One pull on this lever drives a lettuce cutter's push block down. Datum: the block pin's axis; x towards the hand, y up with the lever level; mm.

- The block's fork is 16.5 wide, with its floor 11.5 below the axis and a Ø6.27 pin.
- At the tail, (−164, 40), a Ø7.95 pin joins two links whose inner faces are 17.7 apart.
- A hand up to 95 wide pulls 200 N down at (238, 15.5).
- Raised 51°, the lever must stop against the block's rear edge, which then lies at about (−96, 39).
- A Ø6.27 lock pin goes through both links. Its axis meets the lever at (−178.7, 29.6) when raised and (−157.2, 23.4) when down. During work the pin needs a place on the lever.
- Wet, washed by hand, comfortable to grip.
- 3,000 a year.

The shape joins a round grip, a cranked arm and two hubs, and it is lifted at every stroke. That suits one gravity die casting in aluminium A356.

The arm is weakest where it meets the loop, 73 mm behind the grip. It is about 19 mm deep and 11 mm thick there, with rounded corners, and the moment is 200 × 0.073 = 14.6 N·m. That gives about 25 MPa, so the casting has a wide margin for jerks and flaws.

The grip is a Ø25 bar across a closed loop, about 100 mm clear between its sides. The arm's belly is straight behind the pin and lands on the block's edge as the upper stop.

The front hub is 16 mm wide and Ø20, so it turns 1.5 mm above the fork's floor. The tail hub is Ø40 and 17 mm wide, enough to hold the pivot and both lock holes with more than 3 mm of metal outside each. A third 6.6 mm hole, at (−136, 54), parks the lock pin.

The part in FreeCAD (millimetres):

```python
"""Lever."""

import FreeCAD as App
import Part
from FreeCAD import Vector
from math import asin, cos, degrees, radians, sin, sqrt, tan

DRAFT = 2
STOCK = 1
EDGE_R = 2
SLOPE = tan(radians(DRAFT))
SEAT_Z = 210
BOSS_H = 28
LUG_W = 17
LUG_Y = 147
LUG_Z = -16
BUMPER_CORD = 3.5
HOLDER_H = BOSS_H
CLIP_T = 0.76
SLEEVE_DROP = 2.5  # the block's guide sleeves end FORK_PIN + SLEEVE_DROP below the block pin, and their landing ends the stroke
FORK_PIN = 53.5
TILT, TOP_TILT = 35, 51.2  # as it stands, and with its tail against the block's rim
ARM_T, ARM_R, ARM_BEND_R, HUB_D, HUB_W = 14, 4, 8, 20, 16
HUB_RISE = 8  # the hub runs straight up into the arm so that it leaves the die
PARK = (-136, 54)  # where the lock pin is kept while cutting
TAIL = (-164, 40)  # pivot of the links
TAIL_HUB, TAIL_HUB_D = (-169, 29), 40  # holds that pivot and both lock holes
HUBS = [((0, 0), HUB_D, HUB_W), (TAIL_HUB, TAIL_HUB_D, LUG_W)]
ARM_BACK = [(176, 25), (-112, 71), (-147, 62), (-165, 59), (-184, 43), (-186, 22)]
ARM_BELLY = [(-146, 22), (-145, 42), (-122, 45), (-22, 20), (0, -15), (14, 9), (176, 7)]
GRIP_X, GRIP_Y, GRIP_D = 238, 15.5, 25
LOOP_W, LOOP_BACK_W, LOOP_SIDE, LOOP_L, LOOP_BAR, LOOP_R = 117, 112, 54, 67, 8, 4
LINK_L = 217
LOCK_AT = 18  # at either stop a hole of the lever meets the links' holes, so far under the pivot, and takes the lock pin
PIN_HOLE = 6.6
PIVOT_HOLE = 8


def turned(point, angle):
    """The point turned about the origin."""
    x, y = point
    a = radians(angle)
    return x * cos(a) - y * sin(a), x * sin(a) + y * cos(a)


def linkage(tilt):
    """Lean of the links and height of the block pin at this tilt of the lever."""
    x, y = turned(TAIL, tilt)
    lean = asin((-x - LUG_Y) / LINK_L)
    return degrees(lean), SEAT_Z + LUG_Z + LINK_L * cos(lean) - y


def lock_hole(tilt):
    """Where the links' lock holes meet the lever at this tilt."""
    x, y = turned((0, -LOCK_AT), linkage(tilt)[0] - tilt)
    return TAIL[0] + x, TAIL[1] + y


PIN_Z = linkage(TILT)[1]
BLOCK_Z = PIN_Z - FORK_PIN
CLIP_Z = SEAT_Z + HOLDER_H
STROKE = BLOCK_Z - SLEEVE_DROP - (CLIP_Z + CLIP_T + BUMPER_CORD)
DOWN_TILT = min((t / 100 for t in range(-4000, 0)), key=lambda t: abs(linkage(t)[1] - PIN_Z + STROKE))
LOCK, SHUT = lock_hole(TOP_TILT), lock_hole(DOWN_TILT)


def creases(part):
    """The edges at which two faces meet at an angle."""

    def bent(edge):
        middle = edge.valueAt((edge.FirstParameter + edge.LastParameter) / 2)
        normals = [
            face.normalAt(*face.Surface.parameter(middle))
            for face in part.ancestorsOfType(edge, Part.Face)
        ]
        return normals[0].getAngle(normals[-1]) > radians(20)

    return [edge for edge in part.Edges if not edge.Degenerated and bent(edge)]


def rounded(points, radius):
    """The closed outline through the points, its corners rounded."""
    corners = []
    for before, at, after in zip(points[-1:] + points[:-1], points, points[1:] + points[:1]):
        a = (before - at).normalize()
        b = (after - at).normalize()
        half = a.getAngle(b) / 2
        inward = (a + b).normalize()
        corners.append((
            at + a * (radius / tan(half)),
            at + inward * (radius / sin(half) - radius),
            at + b * (radius / tan(half)),
        ))
    edges = []
    for corner, following in zip(corners, corners[1:] + corners[:1]):
        edges.append(Part.Arc(*corner).toShape())
        edges.append(Part.LineSegment(corner[2], following[0]).toShape())
    return Part.Wire(edges)


def loop_wire(front, radius, z):
    """Outline of the loop at height z, with corners of this radius, the front ones centred at x = front."""
    inset = LOOP_BAR + LOOP_R  # of the corners' centres
    ahead = Vector(1, 0, 0)
    along = Vector(GRIP_D / 2 + 1 + LOOP_SIDE, (LOOP_W - LOOP_BACK_W) / 2, 0).normalize()
    out = Vector(-along.y, along.x, 0)

    bulge = LOOP_L - LOOP_SIDE
    back_r = ((LOOP_BACK_W / 2) ** 2 + bulge ** 2) / (2 * bulge)
    middle = Vector(back_r - LOOP_L, 0, z)

    start = Vector(-LOOP_SIDE, LOOP_BACK_W / 2, z) - out * inset
    w = start - middle
    s = -w.dot(along) - sqrt(w.dot(along) ** 2 - w.dot(w) + (back_r - inset) ** 2)
    back_corner = start + along * s
    front_corner = back_corner + along * ((front - back_corner.x) / along.x)
    away = (back_corner - middle).normalize()

    p = [
        front_corner + ahead * radius,
        front_corner + (ahead + out).normalize() * radius,
        front_corner + out * radius,
        back_corner + out * radius,
        back_corner + (out + away).normalize() * radius,
        back_corner + away * radius,
    ]
    q = [Vector(v.x, -v.y, v.z) for v in p]
    tip = middle - ahead * (back_r - inset + radius)
    curves = [
        Part.Arc(p[0], p[1], p[2]),
        Part.LineSegment(p[2], p[3]),
        Part.Arc(p[3], p[4], p[5]),
        Part.Arc(p[5], tip, q[5]),
        Part.Arc(q[5], q[4], q[3]),
        Part.LineSegment(q[3], q[2]),
        Part.Arc(q[2], q[1], q[0]),
        Part.LineSegment(q[0], p[0]),
    ]
    return Part.Wire([curve.toShape() for curve in curves])


def lever_casting():
    r = GRIP_D / 2
    corner_r = LOOP_BAR + LOOP_R
    levels = (-GRIP_D, 0, GRIP_D)

    # the slot rounds the front of the loop
    slot_end = Part.Arc(Vector(0, -LOOP_W, -r), Vector(r, -LOOP_W, 0), Vector(0, -LOOP_W, r)).toShape()
    slot_sides = Part.makePolygon([
        Vector(0, -LOOP_W, r), Vector(-2 * LOOP_L, -LOOP_W, r),
        Vector(-2 * LOOP_L, -LOOP_W, -r), Vector(0, -LOOP_W, -r),
    ])
    slot = Part.Face(Part.Wire([slot_end] + slot_sides.Edges)).extrude(Vector(0, 2 * LOOP_W, 0))
    outline = Part.makeLoft(
        [loop_wire(r + 1, corner_r - SLOPE * abs(z), z) for z in levels], True, True
    )
    opening = Part.makeLoft(
        [loop_wire(r + 1 - corner_r, LOOP_R + SLOPE * (abs(z) - r), z) for z in levels], True, True
    )
    loop = outline.common(slot).cut(opening)
    loop = loop.makeFillet(EDGE_R, creases(loop))
    loop = loop.rotated(Vector(0, 0, 0), Vector(1, 0, 0), 90)
    grip_l = LOOP_W - LOOP_BAR - EDGE_R
    grip = Part.makeCylinder(r, grip_l, Vector(0, 0, -grip_l / 2))
    grip = grip.rotated(Vector(0, 0, 0), Vector(0, 0, 1), 180)  # seam toward the arm
    loop = loop.fuse(grip).removeSplitter()

    top_x, top_z = HUB_D / 2 + SLOPE * HUB_RISE, (HUB_W + 3 * STOCK) / 2
    low_x, low_z = HUB_D / 2 - SLOPE * HUB_D / 2, top_z - SLOPE * (HUB_RISE + HUB_D / 2)
    hub = Part.makeWedge(
        -low_x, -HUB_D / 2, -low_z, -top_z, -top_x,
        low_x, HUB_RISE, low_z, top_z, top_x,
    )
    hub = hub.makeFillet(
        HUB_D / 2 - 0.2,
        [e for e in hub.Edges if e.BoundBox.YMax < 0 and e.BoundBox.ZLength > HUB_W / 2],
    )

    mid = (LUG_W + 3 * STOCK) / 2
    end = mid - SLOPE * TAIL_HUB_D
    tail_section = Part.makePolygon([
        Vector(-TAIL_HUB_D, y, z)
        for y, z in [
            (-TAIL_HUB_D, -end), (0, -mid), (TAIL_HUB_D, -end),
            (TAIL_HUB_D, end), (0, mid), (-TAIL_HUB_D, end), (-TAIL_HUB_D, -end),
        ]
    ])
    tail_hub = (
        Part.Face(tail_section)
        .extrude(Vector(2 * TAIL_HUB_D, 0, 0))
        .common(Part.makeCylinder(TAIL_HUB_D / 2, 2 * LUG_W, Vector(0, 0, -LUG_W)))
    )

    arm = rounded([Vector(x, y, -ARM_T) for x, y in ARM_BACK + ARM_BELLY], ARM_BEND_R)
    along = (Vector(*ARM_BACK[1], 0) - Vector(*ARM_BACK[0], 0)).normalize()
    up = along.cross(Vector(0, 0, 1))
    wide, narrow = ARM_T / 2 + SLOPE * LOOP_L, ARM_T / 2 - SLOPE * LOOP_L
    wedge_section = Part.makePolygon([  # thinner toward its back
        up * h + Vector(0, 0, z) - along * GRIP_X
        for z, h in [
            (-wide, -LOOP_L), (wide, -LOOP_L), (narrow, LOOP_L), (-narrow, LOOP_L), (-wide, -LOOP_L),
        ]
    ])
    wedge = Part.Face(wedge_section).extrude(along * (2 * GRIP_X))
    lever = Part.Face(arm).extrude(Vector(0, 0, 2 * ARM_T)).common(wedge)
    lever = (
        lever.makeFillet(ARM_R, creases(lever))
        .fuse(hub)
        .fuse(tail_hub.translated(Vector(*TAIL_HUB, 0)))
        .fuse(loop.translated(Vector(GRIP_X, GRIP_Y, 0)))
    )
    return lever.makeFillet(
        LOOP_R,
        [e for e in creases(lever) if HUB_D <= e.CenterOfMass.x <= GRIP_X - LOOP_SIDE],
    )


lever = lever_casting()
for at, d, width in HUBS:
    for z in (width / 2, -width / 2 - 2 * STOCK):
        lever = lever.cut(Part.makeCylinder(d, 2 * STOCK, Vector(*at, z)))

for x, y in (PARK, (0, 0), LOCK, SHUT):
    lever = lever.cut(Part.makeCylinder(PIN_HOLE / 2, 2 * HUB_D, Vector(x, y, -HUB_D)))
lever = lever.cut(Part.makeCylinder(PIVOT_HOLE / 2, 2 * HUB_D, Vector(*TAIL, -HUB_D)))

result = lever
Part.show(result)
```
